A rowing machine's battery console needs its front housing, the side that the user reads and presses with sweaty fingers. Sizes are from the middle key's centre on the front face. Three round keys, 13 mm across, lie in a row 25 mm apart. A display module, 48 mm high, 88 wide and 2.8 thick, is centred 38 mm above them, with a visible field of 42 × 80 mm. The circuit board's front surface lies 11 mm behind the face; its four screws are 18 mm below the keys, 13 mm either side, and level with them, 45 mm either side. The back housing meets this one 13 mm behind the face, on a 157 × 120 mm outline from 69 mm below to 88 above. Its screws are 58 mm below and 70 above, 48 mm either side. A phone shelf is screwed on from inside, 49 mm below, 30 mm either side. We need 3,000 a year.

Display, keys, board and shelf all hang on this shell, so it is one ABS moulding with a 2 mm wall, parted at the joint with the back. The sides have 2° of draft, and the upper edge rolls off on a 40 mm radius.

The window is 42 × 80 mm, which leaves a land of 3 to 4 mm round the display module to glue it to. The key holes are 13.6 mm, so each key has 0.3 mm all round and doesn't bind.

Eight posts, 6.2 mm across, stand on the inside. Four end at the joint, for the back housing's screws, and four end 11 mm behind the face, to seat the board. Their 2.4 mm cored holes take 2.9 mm tapping screws and stop short of the face, so no screw shows in front. Two 3.4 mm holes pass the shelf's screws. A shallow recess, 0.4 mm deep, surrounds window and keys.

The model, in FreeCAD:

```python
"""Console front. x runs up the face, y across it and z out of it; the origin is on the face, 28 mm below the middle key's centre."""

from math import radians, tan
import FreeCAD as App
import Part
from FreeCAD import Vector

SIDES = (-1, 1)
CLEAR = {3: 3.4, 5: 5.5, 6: 6.6, 8: 8.5, 10: 10.5}  # bolt holes
CASE_LOW = -41
CASE_TOP = 116
CASE_W = 120
CASE_WALL = 2
CASE_SEAM = -13
CROWN_X = 91
CROWN_R = 40
DISPLAY_X = 66
DISPLAY_L = 42
DISPLAY_W = 80
KEY_X = 28
KEY_PITCH = 25
KEY_D = 13
KEYS = [(KEY_X, k * KEY_PITCH) for k in (-1, 0, 1)]
CASE_SCREWS = [(x, s * 48) for x in (-30, 98) for s in SIDES]
LEDGE_SCREWS = [(-21, s * 30) for s in SIDES]
PCB_T = 1.6
PCB_Z = -12.6
PCB_SCREWS = [(x, s * y) for x, y in ((10, 13), (KEY_X, 45)) for s in SIDES]
PILOT = 2.3  # for 2.9 tapping screws

UP = Vector(0, 0, 1)
DOWN = Vector(0, 0, -1)


def rounded(length, width, r, centre):
    x, y = length / 2 - r, width / 2 - r
    corners = ((x, y), (-x, y), (-x, -y), (x, -y))
    arcs = [
        Part.makeCircle(r, centre + Vector(cx, cy, 0), UP, 90 * i, 90 * i + 90)
        for i, (cx, cy) in enumerate(corners)
    ]
    edges = []
    for arc, following in zip(arcs, arcs[1:] + arcs[:1]):
        edges += [arc, Part.makeLine(arc.Vertexes[-1].Point, following.Vertexes[0].Point)]
    return Part.Wire(edges)


def posts(places, d, z0, z1, taper=0.6):
    """Drafted bosses, or the cores of holes, from z0 to z1."""
    height = abs(z1 - z0)
    end = d / 2 - height * tan(radians(taper))
    direction = UP if z1 > z0 else DOWN
    return [Part.makeCone(d / 2, end, height, Vector(x, y, z0), direction) for x, y in places]


def holes(places, r):
    return [Part.makeCylinder(r, CASE_WALL, Vector(x, y, 0), DOWN) for x, y in places]


def case_plan(inset, z):
    centre = Vector((CASE_LOW + CASE_TOP) / 2, 0, z)
    return rounded(CASE_TOP - CASE_LOW - 2 * inset, CASE_W - 2 * inset, 6 - inset, centre)


def front_body(inset):
    r = CROWN_R - inset
    low_top = Vector(CROWN_X - 200, -CASE_W, -CROWN_R + r)
    top = Vector(CROWN_X, -CASE_W, -CROWN_R + r)
    tip = Vector(CROWN_X + r, -CASE_W, -CROWN_R)
    bottom = Vector(CROWN_X, -CASE_W, -CROWN_R - r)
    low_bottom = Vector(CROWN_X - 200, -CASE_W, -CROWN_R - r)
    profile = Part.Wire([
        Part.makeLine(low_top, top),
        Part.Arc(top, tip, bottom).toShape(),
        Part.makeLine(bottom, low_bottom),
        Part.makeLine(low_bottom, low_top),
    ])
    crown = Part.Face(profile).extrude(Vector(0, 2 * CASE_W, 0))
    draft = (1 - CASE_SEAM) * tan(radians(2))
    body = Part.makeLoft([case_plan(inset, CASE_SEAM), case_plan(inset + draft, 1)], True, True)
    return body.common(crown)


front = front_body(0).cut(front_body(CASE_WALL))
for places, end in ((CASE_SCREWS, CASE_SEAM), (PCB_SCREWS, PCB_Z + PCB_T)):
    front = front.fuse(posts(places, 6.2, -CASE_WALL + 0.3, end))
    front = front.cut(posts(places, PILOT + 0.1, end, -2.6))

recess = Part.Face(rounded(88, CASE_W - 12, 2, Vector(46, 0, 0))).extrude(Vector(0, 0, -0.4))
display = Part.Face(
    rounded(DISPLAY_L, DISPLAY_W, 1, Vector(DISPLAY_X, 0, 0))
).extrude(Vector(0, 0, -CASE_WALL))
keys = holes(KEYS, KEY_D / 2 + 0.3)
ledge_holes = holes(LEDGE_SCREWS, CLEAR[3] / 2)

result = front.cut(recess).cut(display).cut(keys).cut(ledge_holes).removeSplitter()
Part.show(result)
```
